This conductor joins a wire clamp, a relay contact and a bridging contact, and carries 6 A at 250 V. It lies in a plastic layer 5.1 mm deep. All points are on the layer's middle plane, in mm from the relay contact's seat, x inward and z up.

- Relay contact seat: (0, 0), facing up, 2.4 wide.
- Clamp screw's tip: (−14.1, −7.6), pressing with 1,100 N. The screw leans 10° outward at the top. A steel yoke 5 long, with a window 3.2 wide, surrounds a tongue here and squeezes the wire from below. A 0.9 wall stands 2.65 inward of the screw, under the tongue.
- Bridging contact seat: (−7.3, −19.8), facing outward and 15° up, 2.4 wide.

Another live bar crosses in the same layer. Its flat is 0.8 thick and lies 0.1 from one face. Keep 3 mm of air to it. Plastic ribs part the two bars, except where they cross. We build 600,000 a year.

Three seats at different angles and a crossing neighbour suggest a flat frame with bent tabs. I stamp it from 0.8 mm copper and tin it.

The frame lies against the face opposite the other bar. With 0.1 mm of play at each face, the air between them where they cross is 5.1 − 0.2 − 1.6 = 3.3 mm. The tabs reach across the layer and come as near as 1.9 mm to the other bar in a straight line, so there the ribs must part them, with at least 3 mm of air round each rib. All three tabs bend the same way, with an inside radius of 0.7 mm, so the die needs no second bending direction.

The strip is 2.4 mm wide: 6 / 1.92 = 3.1 A/mm².

The tongue is 2.8 mm wide, leaving 0.2 mm each side in the yoke, and ends 2.5 mm beyond the screw. The screw presses from above and the wire from below, so the tongue is squeezed and hardly bent. Two grooves 0.2 mm deep on its underside bite the wire. The frame's leg stands 4.85 mm inward of the screw and so clears the plastic wall. A branch drops from the main run to the bridging seat, with a jog of 1.4 mm on the way.

The model, in CadQuery:

```python
"""Common bar, in the socket's coordinates: x inward, z up, y = 0 on the layer's middle plane.

The relay contact's seat is at x = -5, z = 62.7.
"""

import math

import cadquery as cq

WIDTH = 14
WALL = 0.7
ROW = 3.75  # relay pins and terminals stand in two rows 7.5 apart
FACE = WIDTH / 2
INSIDE = FACE - WALL
LAYER = 2 * (INSIDE - ROW)
RIB = 0.9
PLAY = 0.1
CENTRE, TIER_X, TIER_Z, TILT = 4, 24.8, 64.7, 10
JUMPER_AT, JUMPER_SLOPE, JUMPER_SEAT = (-1.2, 0, -19.8), 15, 7.6
BAY_X = -11.7
BAY_Z = 70.6
BAY_WALL = 0.9
BAY_UNDER = BAY_Z - BAY_WALL
PITCH = 5
X_NO, X_COM = BAY_X + 1.7, BAY_X + 1.7 + PITCH
TONGUE_TOP = -9.7
TONGUE_W = 2.8
YOKE_L = 5
GROOVE_L, GROOVE_W, GROOVE_DEPTH, GROOVE_PITCH = 1.6, 0.5, 0.2, 1.8
BAR_T, BAR_W, BAR_R, BAR_CORNER = 0.8, 2.4, 0.7, 0.4
BEND, TAB_H = BAR_R + BAR_T, LAYER - 2 * PLAY
POCKET = YOKE_L / 2 + 0.15
LEG = POCKET + RIB + PLAY + BAR_W / 2
SPRING_H = 6.7
SEAT_Z = BAY_UNDER - 0.3 - SPRING_H
EDGE = BAR_W / 2
JOG = 1.4


def turn(axis, angle):
    return cq.Location((0, 0, 0), axis, angle)


def on(place, u, w):
    """A point given about a place, as it lies in the side view."""
    x, _, z = (place * cq.Location((u, 0, w))).toTuple()[0]
    return x, z


def band(path, width):
    """The outline of a strip along a path."""
    corners = [cq.Vector(*p) for p in path]
    ways = [(b - a).normalized() for a, b in zip(corners, corners[1:])]
    ways = [ways[0], *ways, ways[-1]]
    left, right = [], []
    for corner, a, b in zip(corners, ways, ways[1:]):
        across = cq.Vector(-(a + b).y, (a + b).x) * (width / 2 / (1 + a.dot(b)))
        left.append((corner + across).toTuple()[:2])
        right.append((corner - across).toTuple()[:2])
    return right + left[::-1]


def strip(path):
    return (
        cq.Workplane("XZ", origin=(0, TAB_H / 2, 0))
        .polyline(band(path, BAR_W))
        .close()
        .extrude(BAR_T)
    )


def tab(points):
    """A flat tab, its top at z = 0."""
    return cq.Workplane("XY", origin=(0, -TAB_H / 2, 0)).polyline(points).close().extrude(-BAR_T)


# Places of the clamp, the jumper and the three tabs
station = cq.Location((CENTRE - TIER_X, 0, TIER_Z)) * turn((0, 0, 1), 180)
tier = station * turn((0, 1, 0), TILT)
jumper = station * cq.Location(JUMPER_AT) * turn((0, 1, 0), -JUMPER_SLOPE)
tongue_seat = tier * cq.Location((-LEG, 0, TONGUE_TOP))
pin_seat = cq.Location((X_COM, 0, SEAT_Z)) * turn((0, 0, 1), 180)
jumper_seat = jumper * cq.Location((-JUMPER_SEAT, 0, 0)) * turn((0, 1, 0), 90)

# From the clamp to the relay pin
clamp_leg = [on(tier, -LEG, TONGUE_TOP - BEND), on(tier, -LEG, -13.2)]
run = clamp_leg[1][1]
main_path = clamp_leg + [(X_COM - 3, run), (X_COM, run + 3), (X_COM, SEAT_Z - BEND)]

# Back from the seat, then up to the bar with a jog that clears its neighbour
reach = (X_NO + JOG - on(jumper, 0, 0)[0]) / math.cos(math.radians(JUMPER_SLOPE))
x, z = on(jumper, -reach, 0)
jumper_path = [
    on(jumper, -JUMPER_SEAT - BEND, 0),
    (x, z),
    (x, z + 4.5),
    (x - JOG, z + 4.5 + JOG),
    (x - JOG, run),
]

# Frame, with every corner rounded but those at the roots of the tabs
roots = [on(seat, 0, -BEND) for seat in (tongue_seat, pin_seat, jumper_seat)]


def clear_of_roots(edge):
    c = edge.Center()
    return min(math.hypot(c.x - rx, c.z - rz) for rx, rz in roots) > EDGE + PLAY


bar = (
    strip(main_path)
    .union(strip(jumper_path))
    .edges("|Y")
    .filter(clear_of_roots)
    .fillet(BAR_CORNER)
)

# Quarter bend between the frame and a tab
MID = math.sqrt(0.5)
bend = (
    cq.Workplane("YZ", origin=(0, BEND - TAB_H / 2, -BEND))
    .moveTo(-BEND, 0)
    .threePointArc((-BEND * MID, BEND * MID), (0, BEND))
    .lineTo(0, BAR_R)
    .threePointArc((-BAR_R * MID, BAR_R * MID), (-BAR_R, 0))
    .close()
    .extrude(EDGE, both=True)
)

seat_tab = (
    tab([(-EDGE, BEND), (EDGE, BEND), (EDGE, TAB_H), (-EDGE, TAB_H)])
    .edges("|Z and >Y")
    .fillet(BAR_CORNER)
    .union(bend)
)

tongue_tab = (
    tab([
        (-EDGE, BEND),
        (EDGE, BEND),
        (EDGE, 1.6),
        (2.1, 1.6),
        (2.1, (TAB_H - TONGUE_W) / 2),
        (LEG + YOKE_L / 2, (TAB_H - TONGUE_W) / 2),
        (LEG + YOKE_L / 2, (TAB_H + TONGUE_W) / 2),
        (2, (TAB_H + TONGUE_W) / 2),
        (2, TAB_H),
        (-EDGE, TAB_H),
    ])
    .edges("|Z and (>X or >Y or <Y)")
    .fillet(BAR_CORNER)
    .union(bend)
)

# serrations that bite the wire
grooves = (
    cq.Workplane("XY", origin=(LEG, 0, -BAR_T))
    .rarray(GROOVE_PITCH, 1, 2, 1)
    .rect(GROOVE_W, GROOVE_L)
    .extrude(GROOVE_DEPTH, both=True)
)
tongue_tab = tongue_tab.cut(grooves)

result = (
    bar.union(cq.Workplane(obj=tongue_tab.val().moved(tongue_seat)))
    .union(cq.Workplane(obj=seat_tab.val().moved(pin_seat)))
    .union(cq.Workplane(obj=seat_tab.val().moved(jumper_seat)))
)
```
